Two brackets hang a rocking shaft under the steel deck of a circuit breaker. The shaft lifts three contacts; a link pulls it from the front. One bracket design must serve both ends.

Measured from the shaft's axis, rearward and upward:
- Deck underside: 83.3 mm up, from −45 to +135 mm.
- Deck holes: 9 mm for M8 × 30 screws from above at −33 and +123 mm, and 5 mm for a dowel at +10 mm. The deck is 12.7 mm thick.
- Shaft journal: 25 mm, 13 mm long, in a pressed bush 28 mm outside and 12 mm long.
- Floor of the housing: 45 mm below the axis.

Loads on the shaft: 5.6 kN forward with 2.5 kN down at one end; 1.8 kN forward with 4.4 kN down at the other. It rocks through 19°, 10,000 times. Indoors. 300 a year.

The forward pull acts 83 mm below the deck and tries to tip the bracket, prising its rear end off. The bracket therefore uses the deck's full 180 mm: it presses with its front edge, and the rear screw holds about 3.4 kN at the worse end.

I cut it from 12.7 mm S235 plate, which fits the 13 mm journal and holds the whole bush. The bush then carries 6.1 kN on 25 × 12 mm, about 20 MPa. The bore is cut undersize and finished to 28 mm on the mill.

The outline runs from the wide top to a rounded foot 24 mm below the axis. A triangular window lightens it and leaves an 18 mm strip along the deck.

Two M8 threads, 22 mm deep, are tapped into the top edge. An 11 mm deep dowel hole between them takes the forward pull, so it does not depend on the screws' friction. Zinc plating is enough indoors.

The part in FreeCAD (millimetres):

```python
"""Jack bracket, lying flat: the shaft's axis is Z, X runs rearward and Y up.

The constants are places in the breaker, rearward and up from its own datum; JACK is the shaft's axis.
"""

import math

import FreeCAD as App
import Part
from FreeCAD import Vector

T13 = 12.7
DECK_Y = (270, 450)
DECK_Z = 280
DECK_SCREW_YS = (282, 438)
JACK = (315, 184)
JACK_BUSH_D = 28
DOWEL_Y, DOWEL_D = 325, 5  # the dowel takes the link's forward pull from the bracket into the deck


def outline(points):
    """A face through corners (x, y), or (x, y, radius) where they are rounded."""
    corners = [Vector(p[0], p[1], 0) for p in points]
    arcs, starts, ends = [], [], []
    for i, p in enumerate(points):
        corner = corners[i]
        if len(p) == 2:
            arcs.append(None)
            starts.append(corner)
            ends.append(corner)
            continue
        r = p[2]
        back = (corners[i - 1] - corner).normalize()
        ahead = (corners[(i + 1) % len(corners)] - corner).normalize()
        half = back.getAngle(ahead) / 2
        start = corner + back * (r / math.tan(half))
        end = corner + ahead * (r / math.tan(half))
        middle = corner + (back + ahead).normalize() * (r / math.sin(half) - r)
        arcs.append(Part.Arc(start, middle, end).toShape())
        starts.append(start)
        ends.append(end)

    edges = []
    for i, arc in enumerate(arcs):
        if arc:
            edges.append(arc)
        edges.append(Part.LineSegment(ends[i], starts[(i + 1) % len(starts)]).toShape())
    return Part.Face(Part.Wire(edges))


def prism(points, z0, z1):
    """Extrudes corners from z0 to z1."""
    face = outline(points)
    face.translate(Vector(0, 0, z0))
    return face.extrude(Vector(0, 0, z1 - z0))


top, (y0, y1) = DECK_Z - T13 - JACK[1], (y - JACK[0] for y in DECK_Y)
part = prism([(y0, top), (y0, top - 28, 6), (-24, -24, 16), (18, -24, 16), (y1, top - 28, 6), (y1, top)], 0, T13)

cuts = [
    prism([(-12, top - 18, 6), (8, 20, 6), (92, top - 18, 6)], -1, T13 + 1),
    Part.makeCylinder(JACK_BUSH_D / 2, T13 + 2, Vector(0, 0, -1)),
]
for y in DECK_SCREW_YS:
    cuts.append(Part.makeCylinder(8 / 2, 22, Vector(y - JACK[0], top, T13 / 2), Vector(0, -1, 0)))
cuts.append(Part.makeCylinder(DOWEL_D / 2, 11, Vector(DOWEL_Y - JACK[0], top, T13 / 2), Vector(0, -1, 0)))

result = part.cut(cuts)
Part.show(result)
```
